Datum: rim plane, tank centre, x lengthwise; mm.

- Electrophoresis tank: holds buffer and gel in view; carried full by its ends, 9 N.
- Tray: underside 100 x 106, 31 below the rim; 107.2 wide at its top. Its lips, 117 across, pass 1.8 above the rim, with 3.4 wide slots at x = 0. Fingers must get under them.
- At most 350 ml may fill it to 11 above the tray's underside.
- Two electrode holders lie on the rim plane, x = 74.5 to 104, 114 wide. Their plates, 106 wide, hang 46 down at x = 74.5 to 77.5. Bosses 8 diameter, 5 long, at (±92, ±42). An M3 screw from below at (±92, 0) enters an insert 2.5 above the rim.
- Lid skirt: inside 214 x 119, edge 16.5 below the rim; fingers lift it at both ends near y = 40.
- Four feet, 10 diameter, 3 thick, are glued 1 deep into the underside at (±65, ±43).
- Spilt buffer must not run through screw holes.
- Detergent, 60 °C. 5,000 a year.

The tank must show the gel and hold little buffer, so it is clear acrylic, injection moulded with 3 mm walls and 1° of draft.

A platform 84 mm long carries the tray. The wells beside it are about 36 mm long and reach 55 mm below the rim, 9 mm deeper than the plates. The platform is hollow from below, which keeps the wall even.

End ledges, also open downward, serve as handles and carry the electrode holders. Blind pockets, 8.4 mm wide and 5.2 mm deep, locate the bosses without piercing anything. The only hole in each ledge's top is the 3.8 mm screw hole, inside a coaming 2.5 mm high that fills the gap to the insert.

Two notches in each long rim, 26 x 4 mm, let fingers under the tray's lips. A pip 2.8 mm wide on each rim enters the lip's slot and keeps the tray from sliding lengthwise. Openings 25 x 12 mm in the ledges' end walls give fingers a way under the lid's skirt.

CAD program (CadQuery, mm):

```python
"""Tank. Origin in the middle of the underside, z up; the rim plane is at z = 58."""

import math
import cadquery as cq

WALL = 3
DRAFT = 1
TANK_L, TANK_W, TANK_H, TANK_R = 165, 114, 58, 1.5
ARCH_L, ARCH_H = 79, 24
LEDGE_L, LEDGE_H, LEDGE_R = 208, 16.5, 3
FOOT_X = 65
FOOT_Y = 43
FOOT_D = 10
FOOT_SEAT = 1
PIP_W, PIP_H = 2.8, 3.5  # on each long rim, keys the tray
NOTCH_X, NOTCH_L, NOTCH_H = 18, 26, 4  # in the long rims, let fingers under the tray's lips
REACH_Y, REACH_W, REACH_H = 40, 25, 12  # in the ledges' end walls, let fingers under the lid's skirt
FILL_X, FILL_Z, FILL_L, FILL_DEEP, FILL_RUN = -51, 50, 21, 0.15, 20
POST_X, PIN_Y = 92, 42
POCKET_PLAY, POCKET_WALL = 0.2, 2  # blind pockets take each electrode holder's two bosses and locate it
SCREW_HOLE, COAMING_H = 3.8, 2.5  # a coaming keeps spilt buffer out of the ledge's only hole
BOSS_D = 8
BOSS_H = 5


def lean(height, angle=DRAFT):
    return height * math.tan(math.radians(angle))


def downward(z):
    """A workplane at z from which extrusions run down."""
    return cq.Workplane(cq.Plane((0, 0, z), (1, 0, 0), (0, 0, -1)))


def rounded(length, width, radius):
    return cq.Sketch().rect(length, width).vertices().fillet(radius)


def tub(inset):
    """Two wells with the platform between them: the tank's outside, or a room inset from it."""
    arch_h = ARCH_H + inset
    foot = ARCH_L / 2 + inset
    top = foot - lean(arch_h)
    arch = (
        cq.Workplane("XZ")
        .polyline([(-foot, 0), (foot, 0), (top, arch_h), (-top, arch_h)])
        .close()
        .extrude(TANK_W, both=True)
    )
    return (
        downward(TANK_H)
        .rect(TANK_L - 2 * inset, TANK_W - 2 * inset)
        .extrude(TANK_H - inset, taper=DRAFT)
        .cut(arch)
        .edges("not >Z")
        .fillet(TANK_R)
    )


# End ledges, hollow from below, are the handles
tank = (
    downward(TANK_H)
    .placeSketch(rounded(LEDGE_L, TANK_W, LEDGE_R))
    .extrude(LEDGE_H, taper=DRAFT)
)
hollow = (
    cq.Workplane("XY", origin=(0, 0, TANK_H - LEDGE_H))
    .placeSketch(rounded(LEDGE_L - 2 * WALL, TANK_W - 2 * WALL, TANK_R))
    .extrude(LEDGE_H - WALL, taper=DRAFT)
)
tank = tank.cut(hollow).union(tub(0)).cut(tub(WALL))

reach_profile = (
    cq.Sketch()
    .push([(REACH_Y, TANK_H - LEDGE_H + REACH_H / 2)])
    .trapezoid(REACH_W, REACH_H, 80)
    .reset()
    .vertices(">Y")
    .fillet(LEDGE_R)
)
reach = (
    cq.Workplane("YZ", origin=(LEDGE_L / 2, 0, 0))
    .placeSketch(reach_profile)
    .extrude(-WALL - 1)
)
tank = tank.cut(reach).cut(reach.mirror("YZ"))

# Pockets and screw holes for the electrode holders
pocket_walls = (
    downward(TANK_H)
    .rarray(2 * POST_X, 2 * PIN_Y, 2, 2)
    .circle(BOSS_D / 2 + POCKET_PLAY + POCKET_WALL)
    .extrude(BOSS_H + POCKET_PLAY + POCKET_WALL, taper=DRAFT)
)
pockets = (
    downward(TANK_H)
    .rarray(2 * POST_X, 2 * PIN_Y, 2, 2)
    .circle(BOSS_D / 2 + POCKET_PLAY)
    .extrude(BOSS_H + POCKET_PLAY, taper=DRAFT)
)
posts = cq.Workplane("XY", origin=(0, 0, TANK_H)).pushPoints([(-POST_X, 0), (POST_X, 0)])
coamings = posts.circle(BOSS_D / 2 + lean(COAMING_H)).extrude(COAMING_H, taper=DRAFT)
screw_holes = posts.circle(SCREW_HOLE / 2).extrude(2 * WALL, both=True)
tank = tank.union(pocket_walls).cut(pockets).union(coamings).cut(screw_holes)

# Finger notches and pips in the long rims
notch_profile = (
    cq.Sketch()
    .push([(-NOTCH_X, TANK_H - NOTCH_H / 2), (NOTCH_X, TANK_H - NOTCH_H / 2)])
    .trapezoid(NOTCH_L, NOTCH_H, 55, angle=180)
    .reset()
    .vertices("<Y")
    .fillet(LEDGE_R)
)
notches = cq.Workplane("XZ").placeSketch(notch_profile).extrude(TANK_W, both=True)
pips = (
    cq.Workplane("XY", origin=(0, 0, TANK_H))
    .pushPoints([(0, -(TANK_W - WALL) / 2), (0, (TANK_W - WALL) / 2)])
    .rect(PIP_W, WALL - 0.6)
    .extrude(PIP_H, taper=3)
    .edges(">Z and |Y")
    .fillet(1)
)
feet = (
    cq.Workplane("XY")
    .rarray(2 * FOOT_X, 2 * FOOT_Y, 2, 2)
    .circle(FOOT_D / 2 + 0.25)
    .extrude(FOOT_SEAT)
)
tank = tank.cut(notches).union(pips).cut(feet)

# Highest fill level: a step, whose lower flank runs out down the wall so that it draws from the mould
marks = ((FILL_Z, -1), (FILL_Z, FILL_DEEP), (FILL_Z - FILL_RUN, 0), (FILL_Z - FILL_RUN, -1))
fill_mark = (
    cq.Workplane("YZ", origin=(FILL_X, 0, 0))
    .polyline([(lean(TANK_H - z) - TANK_W / 2 + deep, z) for z, deep in marks])
    .close()
    .extrude(FILL_L / 2, both=True)
)

result = tank.cut(fill_mark)
```
